This part closes the top and nose of a wheelchair's hull and carries its control boards. Positions are (forward, left) from the rear leg pivots, heights from the floor; 300 a year.

- Side plates: 280 apart; their top edge runs at 116, then falls from x = 330 to height 94 at x = 396.
- M5 bars below: x = 58 and 190, y = ±110. M5 nose bar: height 53, y = ±110, behind a wall whose face is at x = 394 and ends at height 63.
- Boards on M3 standoffs, hole patterns 61 × 81 at (39, 0) and 61 × 101 at (114, ±60).
- Hood screws, M3 standoffs: (-5.5, ±28), (-5.5, ±78), (40, ±94), (82, ±125.5), (140, ±125.5), (159.5, ±34), (159.5, ±100).
- Cable entries, 36 square: (26, ±67.5).
- Range sensor on the nose: height 74, screws at ±38.5, 10 mm lead hole.
- Crank forks swing past at y = 104 to 132, up to x = 39. The heads of their pins stand further in, to y = 101.
- Rain and splashes.

Light loads and many holes suit one sheet of 2 mm 5052-H32. It is laser-cut flat and bent twice, with 3 mm inside radii. The alloy bends without cracking and stands the weather under paint.

The sheet follows the side plates' edge: level at 116, down the slope, then upright at the nose. There it laps 18 mm over the wall behind, and the nose bar's screws clamp both. Its width of 279 mm leaves 0.5 mm at each side plate.

Behind x = 46 the deck narrows to 99 mm each side of the middle. The forks then pass with 5 mm at the side, 7 in front and 3.4 at the rounded corner, and the heads of their pins, which reach x = 35, with 2 mm. That corner leaves 3.9 mm beside the hood's hole at (40, ±94).

All 26 standoff holes are 4.2 mm, so the boards' and the hood's clinched standoffs share one hole size. M3 clinched standoffs need 6 mm or so from the hole's centre to an edge, or the edge bulges as they are pressed in and they hold poorly. Six of the hood's set the sheet's outline for that. The rear edge lies at x = -12, which gives (-5.5, ±28) and (-5.5, ±78) 6.5 mm; at x = -10 they would have 4.5. The neck's corners have a radius of 12 mm, which gives (40, ±94) 6 mm; with a radius of 5 they would have 5. The entry openings have 4 mm corners.

The model, in CadQuery:

```python
"""Front deck."""

import math
import cadquery as cq


def polar(radius, angle, origin=(0, 0)):
    return origin[0] + radius * math.cos(math.radians(angle)), origin[1] + radius * math.sin(math.radians(angle))


def aim(a, b):
    return math.degrees(math.atan2(b[1] - a[1], b[0] - a[0]))


RIGHT, LEFT = -1, 1
SHEET = 2
HULL_W = 140
DECK = 116
NOSE = 394
SHEET_BEND = 3
BAR, BAR_SCREW_W = (20, 12), 110
NOSE_BAR = (NOSE - SHEET - BAR[1] / 2, 53)
DECK_BARS = [(x, DECK - SHEET - BAR[1] / 2) for x in (-307, 58, 190, -392)]
SHELF_FROM, SHELF_NECK = -12, (46, 99)
HULL_INSIDE = 2 * HULL_W - 1
MAIN_BOARD = (70, 90)
ACTUATOR_BOARD = (70, 110)
BOARD_INSET = 4.5
CONTROL_HOOD = [(-0.5, 89), (74, 89), (74, 120), (154, 120)]
ENTRY_X = (12.5, 21.5, 30.5, 39.5)
ENTRY_W = (54, 63, 72, 81)
ENTRY_PLATE = 36
MAIN_BOARD_AT, ACTUATOR_BOARDS = (39, 0), [(114, -60), (114, 60)]
FRONT_LIDAR_Z = 74
LEAD_HOLE = 10
MOUNT_SCREW_W = 38.5
CLEAR = {3: 3.4, 4: 4.5, 5: 5.5, 6: 6.6, 8: 9, 10: 11}


def strip(points, thickness, radius, width):
    """A bent strip whose outer face follows the points, with its metal on their left."""
    inner = []
    for k, here in enumerate(points):
        before, after = aim(*points[max(k - 1, 0):][:2]), aim(*points[min(k, len(points) - 2):][:2])
        turn = (after - before + 180) % 360 - 180
        inner.append(polar(thickness / math.cos(math.radians(turn / 2)), before + turn / 2 + 90, here))
    body = cq.Workplane("XZ").polyline(points + inner[::-1]).close().extrude(width / 2, both=True)
    for bends, r in ((inner[1:-1], radius), (points[1:-1], radius + thickness)):
        for x, z in bends:
            body = body.edges(cq.selectors.NearestToPointSelector((x, 0, z))).fillet(r)
    return body


def corners(size, centre=(0, 0)):
    """A board's four screw holes."""
    return [(centre[0] + x * (size[0] / 2 - BOARD_INSET), centre[1] + y * (size[1] / 2 - BOARD_INSET)) for x in (-1, 1) for y in (-1, 1)]


FRONT_DECK_LINE = [(NOSE + SHEET, 45), (NOSE + SHEET, 94), (330, DECK), (SHELF_FROM, DECK)]
HOOD_SCREW_OUT = 5.5
SHELF_BOARDS = [(MAIN_BOARD, MAIN_BOARD_AT), *((ACTUATOR_BOARD, centre) for centre in ACTUATOR_BOARDS)]
SHELF_STANDOFFS = [p for size, centre in SHELF_BOARDS for p in corners(size, centre)]
CONTROL_HOOD_SCREWS = [(x, side * y) for side in (RIGHT, LEFT) for x, y in (
    *((CONTROL_HOOD[0][0] - HOOD_SCREW_OUT + 0.5, y) for y in (28, 78)), (40, CONTROL_HOOD[0][1] + HOOD_SCREW_OUT - 0.5),
    *((x, CONTROL_HOOD[3][1] + HOOD_SCREW_OUT) for x in (82, 140)), *((CONTROL_HOOD[3][0] + HOOD_SCREW_OUT, y) for y in (34, 100)))]
ENTRY_AT = ((ENTRY_X[0] + ENTRY_X[-1]) / 2, (ENTRY_W[0] + ENTRY_W[-1]) / 2)


def make_front_deck():
    deck = strip(FRONT_DECK_LINE, SHEET, SHEET_BEND, HULL_INSIDE)

    # room for the rear cranks; the wide corner leaves 6 round a hood standoff
    neck = (
        cq.Workplane("XY", origin=(0, 0, DECK))
        .moveTo(SHELF_FROM, SHELF_NECK[1])
        .lineTo(SHELF_NECK[0] - 12, SHELF_NECK[1])
        .tangentArcPoint((SHELF_NECK[0], SHELF_NECK[1] + 12), relative=False)
        .lineTo(SHELF_NECK[0], 150)
        .lineTo(SHELF_FROM, 150)
        .close()
        .extrude(-SHEET)
    )
    deck = deck.cut(neck).cut(neck.mirror("XZ"))

    bar_screws = [(x, side * BAR_SCREW_W) for x, _ in DECK_BARS[1:3] for side in (RIGHT, LEFT)]
    deck = deck.faces(">Z").workplane(origin=(0, 0, DECK)).pushPoints(bar_screws).hole(CLEAR[5])
    deck = deck.faces(">Z").workplane(origin=(0, 0, DECK)).pushPoints(SHELF_STANDOFFS + CONTROL_HOOD_SCREWS).hole(4.2)

    nose_screws = [(side * BAR_SCREW_W, NOSE_BAR[1] - FRONT_LIDAR_Z) for side in (RIGHT, LEFT)]
    mount_screws = [(side * MOUNT_SCREW_W, 0) for side in (RIGHT, LEFT)]
    for places, d in ((nose_screws, CLEAR[5]), (mount_screws, CLEAR[3]), ([(0, 0)], LEAD_HOLE)):
        deck = deck.faces(">X").workplane(origin=(NOSE + SHEET, 0, FRONT_LIDAR_Z)).pushPoints(places).hole(d)

    entry = (
        cq.Workplane("XY", origin=(*ENTRY_AT, DECK))
        .rect(ENTRY_PLATE, ENTRY_PLATE)
        .extrude(-SHEET)
        .edges("|Z")
        .fillet(4)
    )
    return deck.cut(entry).cut(entry.mirror("XZ"))


result = make_front_deck()
```
